The battery hood of a warehouse robot is lifted by hand at two openings in its side walls. Each opening needs a lining that gives room for fingers and keeps dirt and hands away from the batteries.

- Hood wall: ABS, 3 mm thick, practically flat round the opening.
- Opening: 100 mm long and 48 mm high, with 10 mm corner radii.
- The lining goes in from the inside. Nothing may show outside except the pocket.
- The fingers lift the hood by the upper edge of the opening; the hood needs only about 6 N to start it.
- 600 a year, without injection moulds.

The hood's own edge takes only part of the lifting force: the pocket's roof slopes down behind it, by about 2 mm in the first 14 mm, so the fingertips press on the lining too. Even the whole 6 N is only about 0.002 N/mm² on the 3360 mm² of its glued flange, so the lining only has to be a closed pocket. Vacuum-formed ABS suits that: the tool is one simple block, and the material bonds readily to the hood.

The pocket is 20 mm deep behind the hood's wall, 23 mm from the outside, enough for fingertips to reach under the edge. Its mouth matches the 100 × 48 mm opening, so there is no ledge along the sides. The sides lean 8° to release from the tool, and the corners are rounded by 7 mm, which also keeps the sheet from thinning sharply there.

A flat flange, 10 mm wide all round, gives the adhesive its area. The wall is 1.9 mm.

The model, in FreeCAD:

```python
"""Hood grip."""

import math

import FreeCAD as App
import Part
from FreeCAD import Vector

GRIP_L = 100
GRIP_H = 48
GRIP_DEEP = 20
GRIP_WALL = 1.9


def block(x0, x1, y0, y1, z0, z1):
    return Part.makeBox(x1 - x0, y1 - y0, z1 - z0, Vector(x0, y0, z0))


def grip_body(wall):
    x = GRIP_L / 2 + wall
    y = GRIP_H / 2 + wall
    height = GRIP_DEEP + wall
    inset = height * math.tan(math.radians(8))
    # makeWedge narrows along Y, so stand it up along Z
    cup = Part.makeWedge(
        -x, 0, -y, -y + inset, -x + inset,
        x, height, y, y - inset, x - inset,
    ).rotated(Vector(0, 0, 0), Vector(1, 0, 0), 90)
    return cup.makeFillet(7 + wall, [e for e in cup.Edges if e.CenterOfMass.z > 1])


outer, inner = grip_body(GRIP_WALL), grip_body(0)
grip = block(-GRIP_L / 2 - 10, GRIP_L / 2 + 10, -GRIP_H / 2 - 10, GRIP_H / 2 + 10, 0, GRIP_WALL)
grip = grip.fuse(outer).removeSplitter()
grip = grip.cut(inner).removeSplitter()

result = grip
Part.show(result)
```
